- Outer hinge of a robot thumb; it also holds the linear actuator that bends the thumb by 80°.
- Datum: pivot at 0, its axis along y. The thumb extends toward −x.
- From +x comes an eye 11.8 mm wide and 6.4 thick, on a 3 × 18 pin.
- The actuator's axis runs along x at z = −6. Its nose, M8 × 0.75 and 7 long, points to +x, with the shoulder behind it at x = −24.
- A 3 × 18 cross pin in the actuator's rod travels from x = −13.3 to −3.7. It must be guided, and stopped at both ends.
- An 18 diameter sleeve round the actuator begins at x = −24.
- 70 N in use, 280 N in a knock.
- 200 a year.

Pivot, thread and guide must keep their places within hundredths, so one block of 7075 is milled to hold them all. It is a fork 19 wide with a 12 mm gap, which gives the eye 0.1 mm on each side and covers both pins.

The cheeks are 3.5 thick, and the 18 long pivot pin fills 3 of that in each. In a knock, the pivot presses them with about 280 / (2 × 3 × 3) = 16 MPa. The pivot hole is 2.97, a press fit, reamed through both cheeks in line. A slot of 3.03 in each cheek guides the rod's pin, and its ends stop the travel, so no separate stops are needed.

The rear wall is 7 thick, to take the whole nose thread. Behind the pivot, the top slopes from z = 8 down to 3, where it meets the sleeve's edge. The front corners are rounded. A further cross hole of 2.48 lies 6 mm from the pivot. It takes a link's pin in the fingers' knuckles, which have the same fork; in the thumb it stays empty and can be left out.

CAD program (FreeCAD, mm):

```python
"""Thumb knuckle."""

import math
import FreeCAD as App
import Part
from FreeCAD import Vector

PRESS, LINK_PRESS = 0.03, 0.02  # off the reamed hole of a pressed pin, and of a finger link's
PIN_PLAY = 0.03  # in a reamed eye, slot or keyway
KNUCKLE_W, KNUCKLE_L, KNUCKLE_BACK, KNUCKLE_R, KNUCKLE_GAP, KNUCKLE_WALL = 19, 24, 13, 8, 12, 7
CRANK, CRANK_ANGLE, BEND_RANGE, LINK_PIN = 6, 130, 80, 2.5
DRIVE_CRANK, DRIVE_ANGLE, ROD_DROP = 7.5, 135, 6  # the crank that the actuator turns, and the actuator's axis behind the pivot
DRIVE_LINK_L = 8
THUMB_BEVEL = 5  # takes the thumb's knuckle down to its sleeve
PIVOT_D = 3 + PIN_PLAY


def polar(r, angle):
    return r * math.cos(math.radians(angle)), r * math.sin(math.radians(angle))


def outline(*corners, width):
    """A polygon in the plane of bending, to both sides of it. A third number rounds that corner."""
    points = [Vector(corner[0], -width / 2, corner[1]) for corner in corners]
    body = Part.Face(Part.makePolygon(points + points[:1])).extrude(Vector(0, width, 0))
    for x, z, radius in (corner for corner in corners if len(corner) > 2):
        edges = [e for e in body.Edges if e.CenterOfMass.distanceToPoint(Vector(x, 0, z)) < 1e-4]
        body = body.makeFillet(radius, edges)
    return body


def pin(d, spot=(0, 0)):
    """A pin across the whole knuckle."""
    return Part.makeCylinder(d / 2, KNUCKLE_W, Vector(spot[0], -KNUCKLE_W / 2, spot[1]), Vector(0, 1, 0))


def slot(a, b, w):
    """A slot along x across the whole knuckle, between the centres a and b of its ends."""
    r, y = w / 2, -KNUCKLE_W / 2
    (x1, z), x2 = a, b[0]
    wire = Part.Wire([
        Part.LineSegment(Vector(x1, y, z - r), Vector(x2, y, z - r)).toShape(),
        Part.Arc(Vector(x2, y, z - r), Vector(x2 + r, y, z), Vector(x2, y, z + r)).toShape(),
        Part.LineSegment(Vector(x2, y, z + r), Vector(x1, y, z + r)).toShape(),
        Part.Arc(Vector(x1, y, z + r), Vector(x1 - r, y, z), Vector(x1, y, z - r)).toShape(),
    ])
    return Part.Face(wire).extrude(Vector(0, KNUCKLE_W, 0))


LINK_ROOT = polar(CRANK, CRANK_ANGLE)


def stroke_at(angle):
    """Where the rod's pin stands when the eye is bent by that angle."""
    x, z = polar(DRIVE_CRANK, angle - DRIVE_ANGLE)
    return x - math.sqrt(DRIVE_LINK_L ** 2 - (z + ROD_DROP) ** 2)


ROD_GUIDE = [(stroke_at(angle), -ROD_DROP) for angle in (0, BEND_RANGE)]


def knuckle_fork(*heel):
    part = outline((-KNUCKLE_L, -KNUCKLE_BACK), (KNUCKLE_R, -KNUCKLE_BACK, 4), (KNUCKLE_R, KNUCKLE_R, KNUCKLE_R), *heel, width=KNUCKLE_W)
    gap = Part.makeBox(40, KNUCKLE_GAP, 2 * KNUCKLE_BACK, Vector(KNUCKLE_WALL - KNUCKLE_L, -KNUCKLE_GAP / 2, -KNUCKLE_BACK))
    gap = gap.makeFillet(3.5, [e for e in gap.Edges if e.BoundBox.ZLength > 1])
    part = part.cut(gap)
    part = part.cut(pin(3 - PRESS))
    part = part.cut(pin(LINK_PIN - LINK_PRESS, LINK_ROOT))
    part = part.cut(slot(*ROD_GUIDE, PIVOT_D))  # guides and stops the rod's pin
    part = part.cut(Part.makeCylinder(8 / 2, KNUCKLE_WALL + 1, Vector(-KNUCKLE_L, 0, -ROD_DROP), Vector(1, 0, 0)))  # M8 x 0.75
    return part


result = knuckle_fork((-KNUCKLE_R, KNUCKLE_R, 20), (-KNUCKLE_L, KNUCKLE_R - THUMB_BEVEL, 1))
Part.show(result)
```
